This slider joins ball nut and rod in a guided actuator and runs on balls between two walls. Sizes are from the screw's axis and the rear face.

- Nut, from the rear: 28 mm body, 47 mm long; six M5 on a 38 mm circle, at 0, 180, ±45 and ±135°; takes grease 25 mm in.
- Rod, from the front: M33 x 1.5, 18 mm long, behind a 35 mm shank that needs centring.
- Two hardened strips, 7 x 4 mm, faces 23.5 mm each side, 24.5 mm below the axis.
- 5 mm balls return at that height, 12 mm each side. End caps: M3 at 5.5 mm each side, and 7.46 mm lips, 1.5 mm long, round the return paths.
- Seals with beads 2.8 mm high and 1.2 mm thick, on 1.2 mm necks, 21.5 mm each side, 16.5 mm below the axis.
- Walls 24.5 mm each side, floor 31 mm below, cover 32.5 mm above and, beside the nipples, 27.25 mm off; from 23.5 mm above the axis it comes in to 24 mm each side.
- 370 N along, 280 N across or 25 N m of tilt, 1.4 N m about the axis. Air in the rod must escape. M6 grease nipples at both sides.

Nearly everything runs lengthwise, so I extrude the section in 6063 aluminium with the return bores, seal grooves and undersized strip seats in it. It is 47 mm wide and 55 mm high, which leaves 1 mm to each wall.

The length is 85 mm: 47 for the nut, 26 for the rod's pilot and thread, and 12 between them. A 4 mm vent opens into that gap, so the rod can breathe.

Nut and rod must be in line, so both bores are cut in one holding. The rod centres in 8 mm of 35 mm bore ahead of its thread. The strips' seats are milled 4 mm deep, with a shallow groove behind for glue.

Each end of a return bore has a 7.5 mm seat, 1.7 mm deep, which lines the caps up. The M6 grease inlets meet the nut at 25 mm and are sunk 2 mm, so a nipple with a 3 mm head stays 2.75 mm clear of the cover. Two drillings from below graze the return bores and reach the nut's bore, so one nipple greases screw and guide.

The part in build123d (millimetres):

```python
"""Carriage. z runs forward from the rear face; y runs up from the actuator's underside, 37 mm below the screw's axis."""

import math
from build123d import *

def symmetric(half):
    """A whole section from its right half, which is given from the bottom up."""
    return half + [(-x, y, r) for x, y, r in reversed(half)]


def pair(x, y):
    return [(x, y), (-x, y)]


def polar(radius, angle):
    return radius * math.cos(math.radians(angle)), radius * math.sin(math.radians(angle))


PITCH = {3: 0.5, 4: 0.7, 5: 0.8, 6: 1.0}  # ISO metric coarse
LEAD_IN = 0.5  # chamfer on seats and spigots
AXIS_H = 37
BALL_X, BALL_H, TURN_R = 24, 12.5, 6
RETURN_X = BALL_X - 2 * TURN_R
RETURN_D = 5.5
GUIDE_GAP = 0.5  # from the ball line to each strip's face
STRIP_T = 4
STRIP_H = 7
CARRIAGE_X = BALL_X - GUIDE_GAP
BOND, GLUE_GROOVE_H, GLUE_GROOVE_T = 0.02, 3, 0.2  # a carriage strip seats on its recess's floor; the glue lies along its edges and in a groove behind it
SEAL_H = 20.5
SEAL_X = 21.5
BEAD_SEAT = 2.4
SEAL_NECK = 1.2
ROD_D = 35
FINE = 1.5  # pitch of the large threads
ROD_M = 33
ROD_STUB = 18
ROD_PILOT = 8
CARRIAGE_L, CARRIAGE_LOW, CARRIAGE_TOP, CARRIAGE_VOID = 85, 7, 62, 27.2
STRIP_SEAT_H = STRIP_H + 2 * BOND
NUT_D = 28
NUT_PCD = 38
NUT_M, NUT_THREAD = 5, 12
NUT_SCREWS = [polar(NUT_PCD / 2, a) for a in (0, 45, 135, 180, 225, 315)]
GREASE_Z, GREASE_M, GREASE_WAY, PLUG_M, PLUG_THREAD = 25, 6, 21, 3, 4
NIPPLE_SEAT_D, NIPPLE_SINK = 12, 2  # the nipples are sunk, so that they run clear of a cover that is bowed
GREASE_WAYS = pair(RETURN_X - 3.5, GREASE_Z)  # they graze the return bores; a plug that is screwed home stays out of the balls' path
VENT_D, VENT_Z = 4, 51  # the rod breathes here as the screw leaves and enters it
CAP_SCREWS = pair(5.5, 0)
CAP_M = 3
CAP_THREAD = 10
CAP_SEAT_D, CAP_SEAT = 7.5, 1.7  # round each end of a return bore; lips on cap and guide enter it, and line both up with the tracks
DOWN = (Align.CENTER, Align.CENTER, Align.MAX)
Z = (0, 0, 1)


def section(corners, z=0):
    """The sketch of a section, at height z."""
    with BuildSketch(Plane.XY.offset(z)) as sketch:
        Polygon(*[(x, y) for x, y, _ in corners], align=None)
        for x, y, radius in corners:
            if radius:
                fillet(sketch.vertices().sort_by_distance((x, y, 0))[0], radius)
    return sketch.sketch


def from_front(z, spots):
    return Locations(*[(x, y, z) for x, y in spots])


def from_rear(z, spots):
    return Locations(*[Location((x, y, z), (180, 0, 0)) for x, y in spots])


def from_sides(x, y, z):
    return Locations(Location((x, y, z), (0, 90, 0)), Location((-x, y, z), (0, -90, 0)))


def from_above(y, spots):
    return Locations(*[Location((x, y, z), (-90, 0, 0)) for x, z in spots])


def from_below(y, spots):
    return Locations(*[Location((x, y, z), (90, 0, 0)) for x, z in spots])


def hole(d, depth, lead_in=0):
    Cylinder(d / 2, depth, align=DOWN, mode=Mode.SUBTRACT)
    if lead_in:
        Cone(d / 2, d / 2 + lead_in, lead_in, align=DOWN, mode=Mode.SUBTRACT)


def tapped_hole(m, depth, spare=3):
    """A blind thread, with its core hole so many pitches deeper."""
    hole(m, depth)
    hole(m - PITCH[m], depth + spare * PITCH[m])


def carriage_profile(stock=0):
    """The section of the carriage, with stock in the seats of its strips."""
    with BuildSketch() as sketch:
        add(section(symmetric([(CARRIAGE_X, CARRIAGE_LOW, 0.5), (CARRIAGE_X, CARRIAGE_TOP, 4)])))
        with Locations(*pair(CARRIAGE_X, BALL_H)):
            Rectangle(2 * (STRIP_T - stock), STRIP_SEAT_H - 2 * stock, mode=Mode.SUBTRACT)
            Rectangle(2 * (STRIP_T + GLUE_GROOVE_T), GLUE_GROOVE_H, mode=Mode.SUBTRACT)
        with Locations((0, AXIS_H)):
            Circle(CARRIAGE_VOID / 2, mode=Mode.SUBTRACT)
        with Locations(*pair(RETURN_X, BALL_H)):
            Circle(RETURN_D / 2, mode=Mode.SUBTRACT)
        with Locations(*pair(SEAL_X, SEAL_H)):
            Circle(BEAD_SEAT / 2, mode=Mode.SUBTRACT)
        with Locations(*pair(CARRIAGE_X, SEAL_H)):
            Rectangle(2 * (CARRIAGE_X - SEAL_X), SEAL_NECK + 0.2, mode=Mode.SUBTRACT)
    return sketch.sketch


with BuildPart() as carriage:
    extrude(carriage_profile(), CARRIAGE_L, dir=Z)
    with from_rear(0, [(0, AXIS_H)]):
        hole(NUT_D, CARRIAGE_L, LEAD_IN)
    with from_rear(0, [(x, AXIS_H + y) for x, y in NUT_SCREWS]):
        tapped_hole(NUT_M, NUT_THREAD)
    with from_front(CARRIAGE_L, [(0, AXIS_H)]):
        hole(ROD_D, ROD_PILOT, LEAD_IN)
        hole(ROD_M, ROD_PILOT + ROD_STUB + 1)
        hole(ROD_M - FINE, ROD_PILOT + ROD_STUB + 1 + 2 * FINE)
    with from_front(CARRIAGE_L, [(x, BALL_H) for x, _ in CAP_SCREWS]):
        tapped_hole(CAP_M, CAP_THREAD)
    with from_rear(0, [(x, BALL_H) for x, _ in CAP_SCREWS]):
        tapped_hole(CAP_M, CAP_THREAD)
    for end, z, below in ((from_front, CARRIAGE_L, -CAP_SEAT), (from_rear, 0, CAP_SEAT)):
        with end(z, pair(RETURN_X, BALL_H)):
            hole(CAP_SEAT_D, CAP_SEAT, 0.3)
        with end(z + below, pair(RETURN_X, BALL_H)):
            hole(RETURN_D, 1, 0.3)
    with from_above(CARRIAGE_TOP, [(0, VENT_Z)]):
        hole(VENT_D, CARRIAGE_TOP - AXIS_H)
    with from_sides(CARRIAGE_X, AXIS_H, GREASE_Z):  # each inlet opens into the groove round the nut
        hole(NIPPLE_SEAT_D, NIPPLE_SINK)
        hole(GREASE_M, CARRIAGE_X)
    with from_below(CARRIAGE_LOW, GREASE_WAYS):  # which also feeds both return bores
        hole(PLUG_M - PITCH[PLUG_M], GREASE_WAY)
        hole(PLUG_M, PLUG_THREAD)

result = carriage.part
```
